Right half of the central tower of a solar toy worm; the drive is built up in it. Positions are (along, up) in mm from the floor under the output shaft; depths are from the middle plane.
- Output shaft (0, 22.4): gear hub from inside and crank hub from outside, both 4.2 across, meeting about 6 deep.
- Three 1.2 x 12 gear pins: (-10.5, 25.4), (-8.8, 15.5), (0.7, 12.4).
- Motor, 6 across, at (-9.5, 35.3), ending 6.9 deep; two 0.5 leads.
- Lever shanks, 3.8, at (±33.5, 23.3), about 8 N each; strut pins, 2.2, at (±36.7, 14).
- Between the two halves, on the same axes: neck hubs, 6 across and 9.7 wide, on the shanks; struts, 7 wide, on their pins.
- Left shell: 1.8 sockets at (-0.8, 36.8), (8, 36.8), (12, 17); 2 x 6 tapping screws at (±23, 21).
- Panel frame: 2.4 keel with 2.6 holes round the upper two sockets' axes.
- Four spikes with 3.3 D pegs.
- Stands on the floor without tipping sideways.
- Fits a tray 25 deep.
- 30,000 a year, built by children.

Every shaft and pin runs across the body, so a half shell parted on the middle plane forms all their seats in one pull. At 30,000 a year that means injection moulding, in ABS with 1.2 mm walls and drafted sides. The toes lie on the slope of the foot, where square upper ends would hook the outer mould half by 0.3 mm. Those ends are therefore cut off level at 4.8 mm above the floor, with 1 degree of draft. The left shell has the same toes, so its designer is asked for the same cut.

One bearing, 8.75 mm long and 4.35 mm at its mouths, takes both hubs. The output shaft is therefore located before the other half goes on. The gear pins are gripped over 3.75 mm by three crush ribs each, so they stand up by themselves while a child adds the gears. The motor sits in a ribbed cup, slotted for its leads. A fence and a post then hold the leads away from the wheels.

The lever lugs are 4 mm long: 8 N on 4 x 3.8 mm is about 0.5 MPa. A hollow foot reaches 18.8 mm out from the middle plane against sideways tipping. From foot to peg tips the shell is 22.6 mm deep, inside the tray's 25.

The model, in FreeCAD:

```python
"""Right shell.

X runs along the body toward the tail and Y up, from the floor under the output shaft.
Depths are drawn toward +Z; the last step mirrors the half, so it ends up toward -Z.
"""

import math
import FreeCAD as App
import Part
from FreeCAD import Vector

WALL = 1.2
DRAFT = 1
CORE_DRAFT = 0.6  # on journals and in bores
BOSS_DRAFT = 1.5  # on deep bosses
PLAY = 0.2  # on the diameter of a running pin
GRIP, RIB_RELIEF = 0.2, 0.06  # across a press fit, its crush ribs are this much tight and the rest this much free
RIB_ANGLE, RIB_FLANK = 60, 0.4
END_PLAY = 0.15
LEAD_IN = 0.3
PEG_D, PEG_LENGTH, PEG_BOSS_D = 1.8, 2.5, 3.8
SHAFT = (0, 22.4)
NECK_PIVOT = (33.5, 23.3)
STRUT_PIVOT = (36.7, 14)
FLANK = 9.8
FLANK_ROUND = 1.4
BELLY_CENTRE, BELLY_R = (0, 23.2), 23
ROOF = 39.7
COLUMN_TOP, COLUMN_BACK, COLUMN_BROW = 48.6, -5.2, -11
CREST_AT, CREST_SIZE, CREST_HEIGHT = -7.9, (1.9, 7.6), 0.3
COLUMN_LEAN, COLUMN_R = 31.5, 12.7
COLUMN_SEAM, FLANK_SEAM, SEAM_WIDTH = 41.4, (-9.6, 5.5), 0.5
SHOULDER = [(19, 18), (19, 26), (4.5, 27.5), (COLUMN_BACK, 40.4)]
CHEST = [(-27.5, 26), (-20, 18)]
HUMP_HALF, HUMP_ROUND = 8.2, 3
HUMP_FRONT, HUMP_BACK, HUMP_FLOOR, HUMP_R = -10, 18.5, 20, 12
DRUM, DRUM_R, DRUM_RIBBED, DRUM_HALF = (23, 21), 8, 7.3, 10.5
DRUM_GROOVES = range(50, 131, 20)
DRUM_RIVETS, DRUM_RIVET_R, DRUM_RIVET_D = range(0, 241, 30), 5.2, 1
LUG_D, LUG_IN, LUG_OUT = 6, 5.1, 9.1
LUG_SECTOR, ARM_SECTOR = (-8, 36), (-82, -8)
ARM_OUT = 12.5
HEAD_ARM = [(21.5, 16.4), (25, 14.6), (35.8, 12), (36.5, 16), (25, 19)]
TAIL_ARM = [(22.5, 17), (26, 12.7), (36.5, 12.3), (36.5, 15.6), (26, 17)]
TUBE_D, TUBE_IN, TUBE_OUT = 4.8, 3.65, 13.7
DRUM_BOSS_D, DRUM_BOSS_OUT = 6.4, 13.2
FOOT_SIZE, FOOT_OUT, FOOT_INSTEP = (9, 5.4), 18.8, 3
TOES, TOE_PITCH, TOE_R, TOE_LENGTH, TOE_TOP = 4, 1.6, 0.55, 3, 4.8
JOURNAL_D = 4.2
JOURNAL_PLAY = 0.15
FRAME_PEGS = [(-0.8, 36.8), (8, 36.8)]
TOWER_PEG = (12, 17)
SCREW_D = 2
SCREW_LENGTH = 6
PILOT_D = 1.6
MODULE = 0.5
PINION_TEETH = 8
WHEEL_TEETH = 32
CENTRES = MODULE * (PINION_TEETH + WHEEL_TEETH) / 2
LAYER = 2.2
GEAR_HUB_DOWN = 5
OUTPUT_LEVEL = -0.9
FIRST_GEAR, THIRD_GEAR_ANGLE, MOTOR_ANGLE = (-10.5, 25.4), 274, 84
GEAR_PIN_D, GEAR_PIN_LENGTH, GEAR_PIN_OUT = 1.2, 12, 3.1  # ISO2338 1.2x12
GEAR_BOSS_D = 3.6
MOTOR_D = 6
MOTOR_LENGTH = 12
MOTOR_FACE = 5.1
MOTOR_CUP_D = 8.6
MOTOR_CUP_RIM = 1
LEAD_ANGLE, LEAD_D = -20, 0.5
CLIP, CLIP_TOP, CLIP_POST_D, FENCE = (3.6, 32.9), 2.5, 1.6, (2.2, 10)
OUTLET_ANGLE, OUTLET_WIDTH, OUTLET_DEPTH = 52, 1.2, 4
CRANK_HUB = 6
SHANK_D = 3.8
STRUT_PIN_D, STRUT_PIN_LENGTH = 2.2, 2.8
SPIKE_PEG_D = 3.3
SPIKE_PEG_FLAT = 0.35
SPIKE_SOCKET = 3.2
SEAT_D = 5.4
TOWER_SPIKES = [((-15.2, 10.2), 10.4, 0), ((-8.7, 5.4), 11.6, 5), ((8.7, 5.4), 11.6, 35), ((15.2, 10.2), 10.4, 15)]
FRAME_UNDER = 41.8
KEEL, KEEL_HOLE = 2.4, 2.6
KEEL_FRONT, KEEL_HEEL, KEEL_END = -4.5, (10.8, 32.8), 30


def polar(centre, radius, angle):
    return centre[0] + radius * math.cos(math.radians(angle)), centre[1] + radius * math.sin(math.radians(angle))


def bearing(a, b):
    return math.degrees(math.atan2(b[1] - a[1], b[0] - a[0]))


def turned(point, angle, origin=(0, 0)):
    return polar(origin, math.hypot(*point), bearing((0, 0), point) + angle)


def opposite(point):
    return -point[0], point[1]


def meet(a, from_a, b, from_b):
    """The point at the two distances from a and b that lies left of the line from a to b."""
    span = math.dist(a, b)
    return polar(a, from_a, bearing(a, b) + math.degrees(math.acos((from_a**2 + span**2 - from_b**2) / (2 * from_a * span))))


THIRD_GEAR = polar(SHAFT, CENTRES, THIRD_GEAR_ANGLE)
GEARS = [FIRST_GEAR, meet(THIRD_GEAR, CENTRES, FIRST_GEAR, CENTRES), THIRD_GEAR]
GEAR_LEVELS = [OUTPUT_LEVEL + LAYER * k for k in (3, 2, 1)]
MOTOR = polar(FIRST_GEAR, CENTRES, MOTOR_ANGLE)
DRUMS = [DRUM, opposite(DRUM)]
FRAME_BOSS = KEEL / 2 + 0.05
HUMP_CENTRE = (HUMP_BACK - HUMP_R, ROOF - HUMP_R)
KEEL_SLOT = [(KEEL_FRONT - 0.1, ROOF + 0.3), (KEEL_FRONT - 0.1, ROOF - 2.5), polar(KEEL_HEEL, 0.15, -65), polar((KEEL_END, FRAME_UNDER), 0.15, -65)]
OUTLET = [turned((HUMP_R + r, side * OUTLET_WIDTH / 2), OUTLET_ANGLE, HUMP_CENTRE) for r, side in ((-2, -1), (1, -1), (1, 1), (-2, 1))]


def frame(origin, x_dir, z_dir):
    """The placement of a plane with the given origin, x direction and normal."""
    x, z = Vector(*x_dir).normalize(), Vector(*z_dir).normalize()
    return App.Placement(Vector(*origin), App.Rotation(x, z.cross(x), z, "ZXY"))


def stud(places, d, start, end, taper=CORE_DRAFT):
    """Round bosses or holes, d across at the height start and narrowing toward the height end."""
    height, way = abs(end - start), Vector(0, 0, math.copysign(1, end - start))
    if taper:
        tip = d / 2 - height * math.tan(math.radians(taper))
        return [Part.makeCone(d / 2, tip, height, Vector(*at, start), way) for at in places]
    return [Part.makeCylinder(d / 2, height, Vector(*at, start), way) for at in places]


def peg(places, d, start, end):
    """Straight pegs with a lead-in on their tips."""
    way = math.copysign(LEAD_IN, end - start)
    return stud(places, d, start, end - way, 0) + stud(places, d, end - way, end, 30)


def rib(edge, heading):
    """The section of a narrow crush rib: it yields at about 10 N a millimetre, long before the hub round it would crack."""
    return [edge, *(polar(edge, RIB_FLANK, heading + 180 + side * RIB_ANGLE / 2) for side in (-1, 1))]


def socket(places, d, start, end, cored_to=None):
    """Straight holes with a lead-in at their mouths; past its seat a hole may be cored on, with draft."""
    holes = stud(places, d, start, end, 0)
    if cored_to is not None:
        holes += stud(places, d, end, cored_to, CORE_DRAFT)
    return holes + stud(places, d + LEAD_IN, start, start + math.copysign(LEAD_IN + 0.1, end - start), 27)


def ribbed_socket(places, d, start, end, heading=0, flat=0, taper=0):
    """Twelve-sided holes for pins d across, which bear on three crush ribs. With a flat toward heading, a pin goes in one way round only."""
    depth = abs(end - start)
    mouth = d + RIB_RELIEF + 2 * depth * math.tan(math.radians(taper))
    core = slab([polar((0, 0), mouth / 2 / math.cos(math.radians(15)), angle) for angle in range(15, 360, 30)], 0, depth, taper)
    ribs = [
        slab(rib(polar((0, 0), (d - GRIP) / 2 - back, angle), angle + 180), 0, depth, 0)
        for angle, back in ((0, flat), (120, 0), (240, 0))
    ]
    if flat:
        ribs.append(Part.makeBox(d, d, depth, Vector((d + RIB_RELIEF) / 2 - flat, -d / 2, 0)))
    core = core.cut(ribs).fuse(stud([(0, 0)], mouth + LEAD_IN, 0, LEAD_IN + 0.1 + flat, 45)).removeSplitter()
    turn = App.Rotation(Vector(0, 0, 1), heading) * App.Rotation(Vector(1, 0, 0), 0 if end > start else 180)
    return [core.transformed(App.Placement(Vector(*at, start), turn).toMatrix()) for at in places]


def spike_sockets(part, seats, inside):
    """A blind socket in each seat, in a boss that goes on inward from the height inside."""
    for at, height, roll in seats:
        floor = height - SPIKE_SOCKET
        part = part.fuse(stud([at], SEAT_D, inside, floor - WALL)).removeSplitter()
        part = part.cut(ribbed_socket([at], SPIKE_PEG_D, height, floor, roll + 90, SPIKE_PEG_FLAT))
    return part


def outline(points, z=0, inset=0):
    """A polygon at the height z, with its sides moved inward by inset."""
    corners = [Vector(*point, z) for point in points]
    area = sum(a.x * b.y - b.x * a.y for a, b in zip(corners, corners[1:] + corners[:1]))
    if area < 0:
        corners.reverse()
    sides = [(b - a).normalize() for a, b in zip(corners[-1:] + corners[:-1], corners)]
    inward = [Vector(-side.y, side.x, 0) for side in sides]
    moved = [p + (m + n) * (inset / (1 + m.dot(n))) for p, m, n in zip(corners, inward, inward[1:] + inward[:1])]
    return Part.makePolygon(moved + moved[:1])


def slab(points, start, end, taper=DRAFT, inset=0):
    """A polygon drawn from the height start to the height end, with drafted sides."""
    shrink = abs(end - start) * math.tan(math.radians(taper))
    return Part.makeLoft([outline(points, start, inset), outline(points, end, inset + shrink)], True, True)


def sector(centre, radius, angles, start, end, taper):
    """A sector of a disc, drawn from the height start to the height end with drafted sides."""
    wedge = slab([centre, *(polar(centre, 2 * radius, a) for a in angles)], start, end, taper)
    return wedge.common(stud([centre], 2 * radius, start, end, taper)[0])


def hump_outline(z, inset):
    """The drafted section of the hump at the height z."""
    shrink = z * math.tan(math.radians(DRAFT))
    front, floor = HUMP_FRONT - inset + shrink, HUMP_FLOOR - inset + shrink
    back, roof = HUMP_BACK - inset - shrink, ROOF - inset - shrink
    start, end = Vector(back, HUMP_CENTRE[1], z), Vector(HUMP_CENTRE[0], roof, z)
    middle = Vector(*polar(HUMP_CENTRE, HUMP_R - inset - shrink, 45), z)
    rest = Part.makePolygon([end, Vector(front, roof, z), Vector(front, floor, z), Vector(back, floor, z), start])
    return Part.Wire([Part.Arc(start, middle, end).toShape(), *rest.Edges])


def tower_body(inset=0):
    """One half of the tower with its column, hump and drums; with an inset, the room inside."""
    top = FLANK - inset
    centre = Vector(*BELLY_CENTRE, 0)
    belly = stud([BELLY_CENTRE], 2 * (BELLY_R - inset), 0, top, DRAFT)[0]
    belly.rotate(centre, Vector(0, 0, 1), 90)
    above = Part.makeBox(4 * BELLY_R, 2 * BELLY_R, 2 * BELLY_R, centre - Vector(2 * BELLY_R, 0, BELLY_R))
    above.rotate(centre, Vector(1, 0, 0), DRAFT)
    trunk = slab([*SHOULDER, (COLUMN_BACK, COLUMN_TOP), (COLUMN_BROW - 4, COLUMN_TOP), *CHEST], 0, top, DRAFT, inset)
    body = belly.cut(above).fuse(trunk).removeSplitter()
    if not inset:
        body = body.makeFillet(FLANK_ROUND, [e for e in body.Edges if e.CenterOfMass.z > top - 0.01])
    # The column's face is round and leans back
    axis = polar((COLUMN_BROW, COLUMN_TOP), COLUMN_R, -COLUMN_LEAN)
    r, reach, low = COLUMN_R - inset, 2 * COLUMN_R, -COLUMN_TOP
    face = Part.Arc(Vector(0, -r, low), Vector(r, 0, low), Vector(0, r, low)).toShape()
    rest = Part.makePolygon([Vector(x, y, low) for x, y in ((0, r), (0, reach), (reach, reach), (reach, -reach), (0, -reach), (0, -r))])
    front = Part.Face(Part.Wire([face, *rest.Edges])).extrude(Vector(0, 0, 2 * COLUMN_TOP))
    lean = frame((*axis, 0), (*polar((0, 0), 1, 180 - COLUMN_LEAN), 0), (*polar((0, 0), 1, 90 - COLUMN_LEAN), 0))
    body = body.cut(front.transformed(lean.toMatrix()))
    hump_top = HUMP_HALF - inset
    hump = Part.makeLoft([hump_outline(0, inset), hump_outline(hump_top, inset)], True, True)
    hump = hump.makeFillet(HUMP_ROUND - inset, [e for e in hump.Edges if e.CenterOfMass.z > hump_top - 0.01])
    drums = stud(DRUMS, 2 * (DRUM_R - 0.3 - inset), 0, DRUM_HALF - inset, BOSS_DRAFT)
    return body.fuse([hump, *drums]).removeSplitter()


def drum_sector(angles, way):
    """A range of angles on the tail's drum (way 1), or the same range on the head's (way -1)."""
    return angles if way > 0 else (180 - angles[1], 180 - angles[0])


def foot_body(height, inset=0):
    """The foot without its toes; with an inset, the room inside."""
    x, y = (FOOT_SIZE[0] - FOOT_SIZE[1]) / 2, FOOT_SIZE[1] / 2
    sections = []
    for z in (0, height):
        r = y - inset - z * math.tan(math.radians(CORE_DRAFT))
        a, b, c, d = Vector(x, y - r, z), Vector(x, y + r, z), Vector(-x, y + r, z), Vector(-x, y - r, z)
        sections.append(Part.Wire([
            Part.Arc(a, Vector(x + r, y, z), b).toShape(),
            Part.makeLine(b, c),
            Part.Arc(c, Vector(-x - r, y, z), d).toShape(),
            Part.makeLine(d, a),
        ]))
    return Part.makeLoft(sections, True, True)


def shell():
    """What both tower shells share."""
    part = tower_body()
    for way, arm in ((1, TAIL_ARM), (-1, HEAD_ARM)):
        def here(point):
            return way * point[0], point[1]

        drum, pivot, tube = here(DRUM), here(NECK_PIVOT), here(STRUT_PIVOT)
        # Ribbed band of the drum
        band = stud([drum], 2 * DRUM_R + 0.2, 0, DRUM_RIBBED)[0]
        for angle in DRUM_GROOVES:
            groove = [polar(drum, r, angle + a) for r, a in ((DRUM_R - 0.2, 0), (DRUM_R + 0.5, -7), (DRUM_R + 0.5, 7))]
            draw = Vector(*polar((0, 0), -0.012, angle), 1).normalize()
            band = band.cut(Part.Face(outline(groove)).extrude(draw * DRUM_RIBBED))
            band = band.cut(slab(groove, DRUM_RIBBED - 0.1, DRUM_RIBBED + 0.1, 0))
        # Lands that draw toward the core under the lug and the arm
        lug_land = sector(drum, DRUM_R + 0.3, drum_sector(LUG_SECTOR, way), LUG_OUT, 0, DRAFT)
        arm_land = sector(drum, DRUM_R + 0.4, drum_sector((ARM_SECTOR[0], ARM_SECTOR[1] + 3), way), DRUM_HALF, 0, BOSS_DRAFT)
        part = part.fuse([band, lug_land, arm_land]).removeSplitter()
        # Room for the neck's hub, and a lug for the lever's shank
        part = part.cut(stud([pivot], LUG_D + 0.7, 0, LUG_IN, DRAFT))
        side = (LUG_D - 1.3) / 2
        web = [turned(p, bearing(pivot, drum), pivot) for p in ((0, -side), (4, -side), (4, side), (0, side))]
        part = part.fuse([*stud([pivot], LUG_D, LUG_OUT, LUG_IN), slab(web, LUG_OUT, LUG_IN, CORE_DRAFT)]).removeSplitter()
        part = part.cut(socket([pivot], SHANK_D + PLAY, LUG_OUT, LUG_IN))
        # Drum's end with its rings and rivets, and the arm and tube that carry the strut
        part = part.fuse(stud([drum], 2 * DRUM_R - 2, DRUM_HALF, DRUM_HALF + 0.6)).removeSplitter()
        part = part.cut(stud([drum], 2 * DRUM_R - 4, DRUM_HALF + 0.6, DRUM_HALF + 0.2, 20))
        ring = stud([drum], DRUM_BOSS_D + 2.2, DRUM_HALF, DRUM_HALF + 1.1, 10)
        rivets = stud([here(polar(DRUM, DRUM_RIVET_R, angle)) for angle in DRUM_RIVETS], DRUM_RIVET_D, DRUM_HALF + 0.2, DRUM_HALF + 0.55, 25)
        part = part.fuse(ring + rivets).removeSplitter()
        bar = slab([here(p) for p in arm], DRUM_HALF, ARM_OUT)
        bar = bar.makeChamfer(0.5, [e for e in bar.Edges if e.CenterOfMass.z > ARM_OUT - 0.01])
        knobs = Part.makeCompound(stud([drum], DRUM_BOSS_D, DRUM_HALF, DRUM_BOSS_OUT, 4) + stud([tube], TUBE_D, DRUM_HALF, TUBE_OUT))
        knobs = knobs.makeFillet(0.4, [e for e in knobs.Edges if e.CenterOfMass.z > ARM_OUT])
        part = part.fuse([bar, *knobs.Solids, *stud([tube], TUBE_D, DRUM_HALF, TUBE_IN)]).removeSplitter()
        part = part.cut(socket([tube], STRUT_PIN_D + PLAY, TUBE_IN, TUBE_IN + STRUT_PIN_LENGTH, ARM_OUT - 0.5))
    part = part.cut(stud([STRUT_PIVOT], TUBE_D - 2, TUBE_OUT, TUBE_OUT - 0.3, 20))
    for at, height, _ in TOWER_SPIKES:
        part = part.fuse(stud([at], SEAT_D, FLANK - 3, height)).removeSplitter()
    # Outrigger foot with its ribs and toes
    toe_places = [(k - (TOES - 1) / 2) * TOE_PITCH for k in range(TOES)]
    foot = foot_body(FOOT_OUT).fuse(stud([(x, FOOT_SIZE[1] - 0.4) for x in toe_places], TOE_PITCH - 0.2, FLANK - 1, FOOT_OUT, DRAFT))
    instep = frame((0, FOOT_SIZE[1], FOOT_OUT - FOOT_INSTEP), (1, 0, 0), (0, 1, 1.1))
    over_instep = Part.makeBox(20, 20, 20, Vector(-10, -10, 0)).transformed(instep.toMatrix())
    foot = foot.removeSplitter().cut(over_instep)
    # The toes' upper ends are cut level, or they would hook the outer mould half
    toe_end = Part.makeBox(FOOT_SIZE[0], 1, FOOT_INSTEP, Vector(-FOOT_SIZE[0] / 2, 0, 0))
    level = App.Placement(Vector(0, TOE_TOP, FOOT_OUT - FOOT_INSTEP), App.Rotation(Vector(1, 0, 0), DRAFT))
    toe_end = toe_end.transformed(level.toMatrix())
    toes = []
    for x in toe_places:
        toe = Part.makeCylinder(TOE_R, TOE_LENGTH, Vector(x, -2.3 - TOE_LENGTH / 2, -0.1), Vector(0, 1, 0))
        toes.append(toe.transformed(instep.toMatrix()).cut(toe_end))
    foot = foot.fuse(toes).removeSplitter()
    part = part.fuse(foot).removeSplitter()
    # A lens-shaped crest on the column
    lens = Part.Ellipse(Vector(0, 0, 0), CREST_SIZE[1], CREST_SIZE[0]).toShape()
    crest = Part.Face(Part.Wire([lens])).extrude(Vector(0, 0, -2 * CREST_HEIGHT))
    crest_top = frame((CREST_AT, COLUMN_TOP + CREST_HEIGHT, 0), (0, *polar((0, 0), 1, DRAFT - 90)), (0, *polar((0, 0), 1, DRAFT)))
    crest = crest.transformed(crest_top.toMatrix()).cut(Part.makeBox(10, 10, 10, Vector(CREST_AT - 5, COLUMN_TOP - 5, -10)))
    part = part.fuse(crest).removeSplitter()
    # Seam lines round the column and down its flank
    seam = Part.makeBox(20, SEAM_WIDTH, FLANK + 1, Vector(COLUMN_BACK - 1.5 - 20, COLUMN_SEAM - SEAM_WIDTH / 2, 0))
    part = part.cut(seam.cut(tower_body(SEAM_WIDTH / 2)))
    part = part.cut(Part.makeBox(SEAM_WIDTH, FLANK_SEAM[1], 0.4, Vector(FLANK_SEAM[0] - SEAM_WIDTH / 2, COLUMN_SEAM - 0.6 - FLANK_SEAM[1], FLANK - 0.2)))
    part = part.cut(tower_body(WALL))
    foot_room = foot_body(FOOT_OUT - WALL, WALL)
    part = part.cut(foot_room.cut(over_instep.translated(instep.Rotation.multVec(Vector(0, 0, -WALL)))))
    part = spike_sockets(part, TOWER_SPIKES, FLANK - 1)
    # Slot in the roof for the frame's keel
    part = part.cut(slab(KEEL_SLOT, 0, FRAME_BOSS + 0.05, 0))
    bosses = stud(FRAME_PEGS, PEG_BOSS_D, HUMP_HALF - 1, FRAME_BOSS) + stud([TOWER_PEG], PEG_BOSS_D, FLANK - 1, 0)
    return part.fuse(bosses).removeSplitter()


def lead_slot(z):
    """The drafted section of the room for the leads in the motor cup, at the height z."""
    inset = z * math.tan(math.radians(DRAFT))
    half, r, end = 2.2 / 2, MOTOR_D / 2 - 0.7, MOTOR_D - inset
    angle = math.degrees(math.asin(half / r))
    bend = [polar(polar((0, 0), r, angle), inset, a) for a in (270, 225 + angle / 2, 180 + angle)]
    points = [*bend, (inset - r, 0), *((x, -y) for x, y in reversed(bend)), (end, inset - half), (end, half - inset)]
    points = [Vector(*turned(p, LEAD_ANGLE, MOTOR), z) for p in points]
    arcs = [Part.Arc(*points[k:k + 3]).toShape() for k in (0, 2, 4)]
    return Part.Wire([*arcs, *Part.makePolygon([*points[6:], points[0]]).Edges])


def make_right_shell():
    """The half in which the drive is built up."""
    motor_end = MOTOR_LENGTH - MOTOR_FACE
    part = shell()
    # One long bearing takes the output gear's hub from inside and the crank's from outside
    thrust = END_PLAY - OUTPUT_LEVEL
    part = part.fuse(stud([SHAFT], JOURNAL_D + 2 * WALL + 0.3, FLANK - 1, thrust, DRAFT)).removeSplitter()
    for mouth, way in ((thrust, 1), (FLANK, -1)):
        part = part.cut(socket([SHAFT], JOURNAL_D + JOURNAL_PLAY, mouth, mouth + way, CRANK_HUB))
    for place, height in zip(GEARS, GEAR_LEVELS):
        face = GEAR_HUB_DOWN + END_PLAY - height
        part = part.fuse(stud([place], GEAR_BOSS_D, FLANK - 1, face, BOSS_DRAFT)).removeSplitter()
        part = part.cut(ribbed_socket([place], GEAR_PIN_D, face, GEAR_PIN_LENGTH - GEAR_PIN_OUT - height, taper=CORE_DRAFT))
    # Motor cup, slotted for the leads
    cup = stud([MOTOR], MOTOR_CUP_D, FLANK - 1, MOTOR_CUP_RIM, BOSS_DRAFT)[0].common(tower_body(WALL / 2))
    cup = cup.cut(Part.makeLoft([lead_slot(MOTOR_CUP_RIM), lead_slot(FLANK)], True, True))
    part = part.fuse(cup).removeSplitter()
    part = part.cut(ribbed_socket([MOTOR], MOTOR_D, MOTOR_CUP_RIM, motor_end, LEAD_ANGLE + 180, taper=CORE_DRAFT))
    # A fence keeps the leads from the gears, a post nips them against it, and they leave by a notch that the keel shuts
    fence = CLIP[1] - LEAD_D
    wall = slab([(FENCE[0], fence - 1), (FENCE[1], fence - 1), (FENCE[1], fence), (FENCE[0], fence)], HUMP_HALF - 1, CLIP_TOP, CORE_DRAFT)
    post = stud([(CLIP[0], CLIP[1] + LEAD_D + CLIP_POST_D / 2)], CLIP_POST_D, HUMP_HALF - 1, CLIP_TOP)
    part = part.fuse([wall, *post]).removeSplitter()
    part = part.cut(slab(OUTLET, 0, OUTLET_DEPTH))
    part = part.fuse(stud(FRAME_PEGS, KEEL_HOLE - END_PLAY, FRAME_BOSS, 0.1 - FRAME_BOSS)).removeSplitter()
    pegs = peg(FRAME_PEGS, PEG_D, 0.1 - FRAME_BOSS, -FRAME_BOSS - PEG_LENGTH) + peg([TOWER_PEG], PEG_D, 0, -PEG_LENGTH)
    part = part.fuse(pegs).removeSplitter()
    part = part.fuse(stud(DRUMS, 2 * SCREW_D + 0.4, DRUM_HALF - 1, 0)).removeSplitter()
    part = part.cut(socket(DRUMS, PILOT_D, 0, 1, SCREW_LENGTH + 1))
    part = part.cut(stud(DRUMS, DRUM_BOSS_D - 2.8, DRUM_BOSS_OUT, DRUM_BOSS_OUT - 0.5, 20))
    part = part.cut(stud(DRUMS, 2, DRUM_BOSS_OUT, SCREW_LENGTH + 2.5, 2))
    return part.removeSplitter().mirror(Vector(0, 0, 0), Vector(0, 0, 1))


result = make_right_shell()
Part.show(result)
```
